Design the knob at the top of a pipette's plunger rod. Fingers turn it to set the volume; the thumb pushes on a separate cap that idles above it. Depths are below the rod's upper end.
- Rod: Ø3.5, with a knurled tang over the top 9 mm, its flats 2.0 apart. The knob must turn with it and stay on.
- Thumb cap: Ø24.6, its rim's underside at depth 1.0. It is hollow, and a pivot in its middle rests on the rod's end. Its Ø19.96 skirt reaches depth 3.5 and has a bead Ø20.8 at 2.55 to 2.8. The cap must snap in, stay in and turn freely.
- Handle top, with the rod fully pressed: at depth 15.7 on the axis, rising to 9.7 at 12.5 mm in front, where the finger hook begins.
- Setting torque about 25 N·mm (estimate); misuse 0.3 N·m.
- Used with gloves, wiped with 70% ethanol, steamed at 121 °C.
- Quantity: 20,000 a year.

A 25 mm rim turns the setting with 25 N·mm / 12.5 mm = 2 N at the fingers, and 18 shallow notches give gloves a hold.

The socket grips the rod's flats over 8.6 mm and is 0.06 mm tight. The tang's knurl bites into the plastic, to keep the knob on when steam has eased that press. Under 0.3 N·m, each half flat takes about 300 / 1.9 = 158 N on 12.3 mm², or 13 MPa on average and twice that at the edge. PVDF bears that, and also ethanol and steam.

The underside flares from a narrow foot out to the rim. A plain 25 mm cylinder of the same 10.2 mm depth would strike the finger hook by 0.5 mm at the bottom of the stroke.

The top is a dish for the cap. Its mouth is 20.2 mm, so the 20.8 mm bead has to snap past, and the groove behind is 21.04 mm, so the bead then turns freely. The rim stays 0.2 mm below the cap. One side of the groove is a 35° ramp, which lets the injection-moulded rim strip off its core without a slide.

The model, in CadQuery:

```python
"""Plunger button.

z runs up from the button's foot, which lies 10.2 mm below the rod's upper end.
Constants that end in _Z are heights on the whole pipette, where the rod turns a volume screw.
"""

import cadquery as cq

PLAY = 0.12  # a side, between mouldings
PRESS = 0.06  # on the diameter
PITCH = 1.25
OVER = 0.4  # turns past 1 and 10 µL before the screw stops: the room for calibration
FRAME_Z = 37.5
SCREW_L = 25
SCREW_Z = FRAME_Z - OVER * PITCH - SCREW_L
ROD_D = 3.5
ROD_L = 121
KEY_W = 2
KEY_L = 9
ROD_TAIL = 2
ROD_Z = SCREW_Z - ROD_TAIL
BUTTON_Z = 120.8
BUTTON_D = 25
BUTTON_H = 9
BUTTON_NOTCHES = 18
SNAP_R = 10.1
SNAP = 0.3

r, socket, groove = BUTTON_D / 2, ROD_Z + ROD_L - BUTTON_Z, SNAP_R + SNAP + PLAY
body = (
    cq.Workplane("XZ")
    .moveTo(3.3, 2.8)
    .lineTo(3.2, socket - 0.4)
    .lineTo(0, socket - 0.4)
    .lineTo(0, 0)
    .lineTo(4.3, 0)
    .lineTo(4.7, 0.5)
    .radiusArc((r - 0.4, 5.3), 16)
    .lineTo(r - 0.04, 5.7)
    .lineTo(r, BUTTON_H)
    .lineTo(SNAP_R + 0.3, BUTTON_H)
    .lineTo(SNAP_R, BUTTON_H - 0.4)
    .lineTo(SNAP_R, BUTTON_H - 0.7)
    .lineTo(groove, BUTTON_H - 1.3)  # the cap's groove has a ramp of 35 degrees
    .lineTo(groove, BUTTON_H - 2.5)
    .radiusArc((4.6, 2.8), -17.5)
    .close()
    .revolve(360, (0, 0, 0), (0, 1, 0))
)

notch = cq.Solid.makeCone(0.8, 0.7, BUTTON_H - 4)
notches = (
    cq.Workplane("XY", origin=(0, 0, 4))
    .polarArray(r + 0.3, 0, 360, BUTTON_NOTCHES)
    .eachpoint(lambda loc: notch.moved(loc))
)

cross = (
    cq.Workplane("XY")
    .rect(12, 1.2)
    .extrude(socket - KEY_L)
    .union(cq.Workplane("XY").rect(1.2, 12).extrude(socket - KEY_L))
    .union(cq.Workplane("XY").circle(ROD_D / 2 + 0.1).extrude(socket - KEY_L))
)

# socket for the rod's tang
tang = (
    cq.Workplane("XY")
    .circle((ROD_D - PRESS) / 2)
    .extrude(socket)
    .intersect(cq.Workplane("XY").rect(ROD_D, KEY_W - PRESS).extrude(socket))
)

result = body.cut(notches).cut(cross).cut(tang)
```
